A double-acting piston for a gripper cylinder of 50 mm bore, at 8 bar from either side. Datum: its underside, z up.

It carries these bought rings: seal 50 × 42 × 3.4, guide band 50 × 47 × 4.8, split magnet 49 × 43 × 3.3.

It mates with:
- a rod, 14 mm with an O-ring at its foot, then 14 mm of M10 × 1 end, tightened from below; the rod's shoulder sits at z = 19.5;
- a closing spring, 38 mm outside and 30.4 mm inside, pressing down with up to 520 N; its seat may be no higher than z = 4;
- an end cap with a dish 43 mm wide and 4 mm deep, whose floor is the lower stop;
- a fixed sleeve above, 29.5 mm outside, with a 24 mm recess in its end; it stops the piston at z = 25;
- a rubber ring, 24.6 × 18.6 × 3, to stand 0.5 mm out of the underside.

Quantity: 600 a year.

The spring seat must lie almost at the underside, so the piston is a deep cup with a central hub. It is turned from 6061-T6, the cup is milled, and the piece is anodised.

The cup runs from 28.5 to 39 mm in diameter, which clears the spring on both sides, and its floor is at z = 3.5. The hub rises to z = 25, where it meets the fixed sleeve's rim. It also holds the rod's socket and thread.

Below the 49.4 mm body, a 42 mm foot dips into the cap's dish. The underside has a 24 mm recess 2.5 mm deep, so the rubber ring grips its rim and stands 0.5 mm proud.

Seal, magnet and band sit in that order from the bottom. The seal groove leaves only 1.5 mm of wall to the cup. At 8 bar its hoop stress is about 0.8 × 21/1.5 = 11 MPa, which the alloy carries easily.

The model, in FreeCAD:

```python
"""Piston."""

import FreeCAD as App
import Part
from FreeCAD import Vector

M10_FINE = (10, 1, 9)  # major diameter, pitch, tap drill
EDGE = 0.4  # broken edges and the mouths of seats
BORE = 50
ROD_D = 14
BUFFER_SEAT = (24, 2.5)  # diameter, depth; its rim is the metal stop, which is met when the buffer is squeezed by a sixth
PISTON_D, PISTON_H, PISTON_LEAD = 49.4, 25, 1
STOP_D, STOP_H, FOOT_D, FOOT_H = 30, 0.5, 42, 5.5  # the piston's foot dips into the cap, which gives the spring its length
SEAL_GROOVE, MAGNET_GROOVE, BAND_GROOVE = (42, 8, 4), (43, 13.5, 3.5), (47, 18.5, 5)  # root diameter, start, width
CUP_D, CUP_FLOOR, PISTON_HUB_D = 39, 3.5, 28.5  # the hub meets the rim of the fixed sleeve's recess
ROD_SOCKET = (ROD_D, 5.5)


def seated(seat):
    """A flat-bottomed seat with a lead-in."""
    d, depth = seat
    room = Part.makeCylinder(d / 2, depth - EDGE, Vector(0, 0, -depth))
    mouth = Part.makeCone(d / 2, d / 2 + EDGE, EDGE, Vector(0, 0, -EDGE))
    return room.fuse(mouth)


def ring(outer_d, inner_d, start, width):
    """A ring around the z axis that starts at that height."""
    base = Vector(0, 0, start)
    return Part.makeCylinder(outer_d / 2, width, base).cut(Part.makeCylinder(inner_d / 2, width, base))


def rim(part, d, z):
    """The round edge of that diameter at that height."""
    return [e for e in part.Edges if isinstance(e.Curve, Part.Circle)
            and abs(e.Curve.Radius - d / 2) < 0.01 and abs(e.Curve.Center.z - z) < 0.01]


steps = [Part.makeCylinder(d / 2, end - start, Vector(0, 0, start))
         for d, start, end in ((STOP_D, 0, STOP_H), (FOOT_D, STOP_H, FOOT_H), (PISTON_D, FOOT_H, PISTON_H))]
piston = steps[0].multiFuse(steps[1:]).removeSplitter()
piston = piston.makeChamfer(PISTON_LEAD / 2, rim(piston, PISTON_D, FOOT_H) + rim(piston, PISTON_D, PISTON_H))
piston = piston.makeChamfer(PISTON_LEAD, rim(piston, FOOT_D, STOP_H))

for root, start, width in (SEAL_GROOVE, MAGNET_GROOVE, BAND_GROOVE):
    piston = piston.cut(ring(BORE, root, start, width))
piston = piston.cut(ring(CUP_D, PISTON_HUB_D, CUP_FLOOR, PISTON_H))  # the spring's cup
piston = piston.makeChamfer(EDGE, rim(piston, CUP_D, PISTON_H) + rim(piston, PISTON_HUB_D, PISTON_H))

piston = piston.cut(seated(ROD_SOCKET).translated(Vector(0, 0, PISTON_H)))
piston = piston.cut(seated(BUFFER_SEAT).rotated(Vector(0, 0, 0), Vector(1, 0, 0), 180))
piston = piston.cut(Part.makeCylinder(M10_FINE[0] / 2, PISTON_H))

result = piston.removeSplitter()
Part.show(result)
```
